In an underwater gripper this rod passes the pull of a motor-driven M6 x 1 screw, 620 N and 930 at peak both ways, through a seal to the yoke that works the jaws. Measured back from the jaw links' pivots with the jaws shut, the yoke's shank has a 7 mm bore from -1 to 45 mm and a 2.5 mm cross pin at 2.5, a guide bush of 10 mm bore lies from 46.5 to 51.5, and the 10 mm ring seal ends at 54. The screw's tip stays at 52.5 and its bearing begins at 82; the rod moves 20 mm forward to open and must then stop against a shoulder at 57, in a room 15 mm across. The sea presses on its front with 3.5 MPa, and 40 a year are made.

The rod must seal, pull and not turn. It is turned from stainless 316, since its front half stands in sea water, and polished where the seal runs.

The sealed part is 9.96 mm across and long enough to stay under seal and bush over all 20 mm. At the rear a 14 mm flange, 3 mm thick, has its front at 77 mm, so it meets the shoulder exactly at full stroke.

The M6 thread is 31 mm deep. The screw enters 27.5 mm with the jaws shut, and 7.5 mm still engage with them open.

In front a 6.9 mm stem runs up the yoke's bore with 0.1 mm play, so the yoke's side loads don't reach the seal. The cross pin drives the yoke and stops the rod from turning. The stem is weakest there: π/4 x 6.9² - 2.5 x 6.9 = 20 mm², and with the sea's push (930 + 78.5 x 3.5)/20 = 60 MPa.

CAD program (build123d, mm):

```python
"""Push rod. Its stem goes up the yoke's shank; a cross pin through the end drives the yoke, and keeps the rod from turning with the lead screw.
The jaw links' pivots, with the jaws shut, are at z = 0 and z points forward, so distances back from them are negative here."""

from math import radians, sin, tan
from build123d import *

YOKE_BASE = (-6, 1)
SHANK_END = -45
STEM_D = 7
STEM_PLAY = 0.1
SPRING_PIN = 2.5
PUSH_D = 10
NUT_D = 14
NUT_Z = (-80, -77)
NUT_DEPTH = 31
LEAD_D = 6
PITCH = {2: 0.4, 2.5: 0.45, 3: 0.5, 4: 0.7, 5: 0.8, 6: 1, 8: 1.25, 10: 1.5}
TAP_DRILL = {2: 1.6, 2.5: 2.05, 3: 2.5, 4: 3.3, 5: 4.2, 6: 5, 8: 6.8, 10: 8.5}
Y = Vector(0, 1, 0)
Z = Vector(0, 0, 1)
HIGH = (Align.CENTER, Align.CENTER, Align.MAX)


def facing(origin, z, x=None):
    """A place at origin whose z points along z."""
    return Location(Plane(origin=origin, x_dir=x, z_dir=z))


def outline(corners, plane=Plane.XY):
    """A face through corners (u, v, radius)."""
    points, runs = [Vector(c[0], c[1]) for c in corners], []
    for k, corner in enumerate(corners):
        here, r = points[k], corner[2] if len(corner) > 2 else 0
        a, b = (points[k - 1] - here).normalized(), (points[(k + 1) % len(points)] - here).normalized()
        half = radians(a.get_angle(b)) / 2
        runs.append([here + a * (r / tan(half)), here + (a + b).normalized() * (r / sin(half) - r), here + b * (r / tan(half))] if r else [here])
    edges = [Edge.make_three_point_arc(*run) for run in runs if len(run) == 3]
    edges += [Edge.make_line(runs[k - 1][-1], run[0]) for k, run in enumerate(runs) if (runs[k - 1][-1] - run[0]).length > 1e-6]
    face = Face(Wire.combine(edges)[0])
    return plane.location * (face if face.normal_at().Z > 0 else -face)


def turned(profile, mode=Mode.ADD):
    """Revolves corners (radius, z) about z."""
    revolve(outline(profile, Plane.XZ), Axis.Z, mode=mode)


def drill_hole(d, depth):
    """A blind hole with the drill's point, as a solid to subtract."""
    return Solid.revolve(outline([(0, 0), (d / 2, 0), (d / 2, -depth), (0, -depth - d / 2 / tan(radians(59)))], Plane.XZ), 360, Axis.Z)


def drilled_depth(d, thread):
    return thread + 2 * PITCH[d]


def tap(places, d, depth):
    """Blind tapped holes, which go down from each place."""
    with Locations(*places):
        Cylinder(d / 2, depth, align=HIGH, mode=Mode.SUBTRACT)
        add(drill_hole(TAP_DRILL[d], drilled_depth(d, depth)), mode=Mode.SUBTRACT)


def bore(places, d, depth):
    with Locations(*places):
        Cylinder(d / 2, depth, align=HIGH, mode=Mode.SUBTRACT)


ROD_PIN_Z = sum(YOKE_BASE) / 2
ROD_PIN, STEM_END = facing((0, STEM_D / 2, ROD_PIN_Z), Y), SHANK_END - 0.3
_rod, _stem = PUSH_D / 2 - 0.02, (STEM_D - STEM_PLAY) / 2
ROD_PROFILE = [(0, YOKE_BASE[1]), (_stem - 0.4, YOKE_BASE[1]), (_stem, YOKE_BASE[1] - 0.4), (_stem, STEM_END), (_rod - 0.4, STEM_END), (_rod, STEM_END - 1.1), (_rod, NUT_Z[1]), (NUT_D / 2, NUT_Z[1]), (NUT_D / 2, NUT_Z[0]), (0, NUT_Z[0])]

with BuildPart() as rod:
    turned(ROD_PROFILE)
    tap([facing((0, 0, NUT_Z[0]), -Z)], LEAD_D, NUT_DEPTH)
    bore([ROD_PIN], SPRING_PIN, STEM_D)

result = rod.part
```
